Under water, a sealed gearmotor drives the track pulley of a pool robot through this part. Distances run inward from the inner face of the outer bearing.

- Bearing: 12 mm bore, 5 mm wide, held in a cover.
- Pulley: hub from 0.5 to 37.5 mm, with a hexagonal bore 16.15 mm across flats.
- Motor shaft: 8 mm in diameter, tip at 42 mm, with a 4 × 16 mm cross pin at 46.8 mm.
- The shaft seal's housing ends at 52.7 mm and must not be touched.
- Torque is 2.5 N m rated and 5 N m peak, in both directions, at 100 rpm.
- Bearing and motor sit in different mouldings, so their axes can differ by a little; this must not strain shaft or seal.
- It must pull off by hand once the cover is away. Chlorinated water; 60,000 a year.

Since the two axes never quite agree, the pin floats on the motor's shaft instead of gripping it. Its bore is 8.2 mm on an 8 mm shaft, and a 4.2 mm slot drops over the cross pin. Under torque the slot's play of 0.1 mm a side lets the pin turn by 0.1 / 7.6 = 0.013 rad, so the cross pin bears only near its ends, some 7 mm from the axis. At 5 N m each side of the slot takes about 5,000 / (2 × 7) = 360 N there. Soft 316 gives way until it bears at about three times its yield of 200 MPa, on 360 / 600 = 0.6 mm². That is a dent some 1.6 mm long that tapers inward from 0.57 mm wide (2/3 × 1.6 × 0.57 = 0.6 mm²) and 0.57² / 16 = 0.02 mm deep, which the drive can bear. Wear from the float's rubbing is not in this sum and needs an endurance run.

Hexagon bar, 16 mm across flats, drives the pulley without a key and needs no work along that length. Stainless 316 stands the chlorine. The bar is sawn to length, turned and drilled, and then slotted.

The outer end is turned to 11.97 mm for the bearing, with a 14 mm shoulder that leaves 0.3 mm of end float. The inner end stops 1.2 mm short of the seal's housing. The bore's mouth is flared by 0.5 mm a side, so the pin finds the shaft when pushed on blind.

CAD program (build123d, mm):

```python
"""Hex pin. Pushed loosely onto the motor's shaft, its slot over the cross pin: it floats there, and runs in one bearing.

z runs outward from the robot's middle; the bearing's inner face, from which the brief measures inward, is at z = 186.
"""

import math
from build123d import *

PLAN = Plane.XY
PLATE_Y = 186  # inner face of the bearing
HEX_AF, HEX_IN, HEX_BORE_D, HEX_BORE_L, JOURNAL_D, JOURNAL_EDGE, SHOULDER_D = 16, 134.5, 8.2, 11, 11.97, 0.5, 14
CROSS_PIN_D, CROSS_PIN_Y, DOG_SLOT, END_FLOAT = 4, 139.2, 4.2, 0.3  # dowel pin ISO 2338 in the motor's shaft
BEARING_W = 5


def slope(degrees):
    return math.tan(math.radians(degrees))


def rect(x0, x1, y0, y1, r=0):
    return [(x0, y0, r), (x1, y0, r), (x1, y1, r), (x0, y1, r)]


def outline(corners, inset=0, z=0, on=PLAN):
    """A closed outline through corners (x, y, radius), moved inward by inset."""
    points = [Vector(x, y, z) for x, y, _ in corners]
    hand = math.copysign(1, sum(a.cross(b).Z for a, b in zip(points, points[1:] + points[:1])))
    turns = []
    for k, (p, (_, _, r)) in enumerate(zip(points, corners)):
        a, b = (p - points[k - 1]).normalized(), (points[(k + 1) % len(points)] - p).normalized()
        angle = math.atan2(a.cross(b).Z, a.dot(b)) * hand
        p += Vector(-a.Y - b.Y, a.X + b.X) * (hand * inset / (1 + a.dot(b)))
        reach = max(r - math.copysign(1, angle) * inset, 0.4) * math.tan(abs(angle) / 2) if r else 0
        turns.append((p - a * reach, a, p + b * reach))
    edges = []
    for (start, way, end), following in zip(turns, turns[1:] + turns[:1]):
        if (end - start).length > 1e-6:
            edges.append(Edge.make_tangent_arc(start, way, end))
        edges.append(Edge.make_line(end, following[0]))
    return Wire(edges).moved(on.location)


def round_end(solid, on, z, radius):
    """The solid with the edges of its face at height z rounded."""
    rim = [e for e in solid.edges() if all(abs(on.to_local_coords(e @ t).Z - z) < 1e-4 for t in (0, 0.5, 1))]
    return solid.fillet(radius, rim) if radius else solid


def prism(corners, z0, z1, draft=0, inset=0, on=PLAN, edge=0):
    """An extrusion from z0, where it has its size, to z1, narrowing by the draft; edge rounds that end."""
    foot = outline(corners, inset, z0, on)
    if draft:
        solid = Solid.make_loft([foot, outline(corners, inset + abs(z1 - z0) * slope(draft), z1, on)], ruled=True)
    else:
        solid = Solid.extrude(Face(foot), on.z_dir * (z1 - z0))
    return round_end(solid, on, z1, edge)


def block(x0, x1, y0, y1, z0, z1):
    return prism(rect(x0, x1, y0, y1), z0, z1)


def turned(profile):
    """A body of revolution about z through (radius, z) or (radius, z, corner radius)."""
    return Solid.revolve(Face(outline([(*p, 0)[:3] for p in profile], on=Plane.XZ)), 360, Axis.Z)


def cut(*tools):
    add(list(tools), mode=Mode.SUBTRACT)


def keep(tool):
    add(tool, mode=Mode.INTERSECT)


end, shoulder, bore, floor = PLATE_Y + BEARING_W, PLATE_Y - END_FLOAT, HEX_BORE_D / 2, HEX_IN + HEX_BORE_L
with BuildPart() as pin:
    with BuildSketch(Plane.XY.offset(HEX_IN)):
        RegularPolygon(HEX_AF / 2, 6, major_radius=False)
    extrude(amount=end - HEX_IN)
    keep(turned([(0, HEX_IN), (SHOULDER_D / 2 + 3, HEX_IN), (SHOULDER_D / 2 + 3, shoulder - 3), (SHOULDER_D / 2, shoulder), (JOURNAL_D / 2, shoulder),
                 (JOURNAL_D / 2, end - JOURNAL_EDGE), (JOURNAL_D / 2 - JOURNAL_EDGE, end), (0, end)]))
    cut(turned([(0, HEX_IN - 1), (bore + 1.5, HEX_IN - 1), (bore, HEX_IN + 0.5), (bore, floor), (0, floor + bore / slope(59))]))
    cut(block(-DOG_SLOT / 2, DOG_SLOT / 2, -HEX_AF, HEX_AF, HEX_IN - 1, CROSS_PIN_Y + CROSS_PIN_D / 2 + 2 * END_FLOAT))

result = pin.part
```
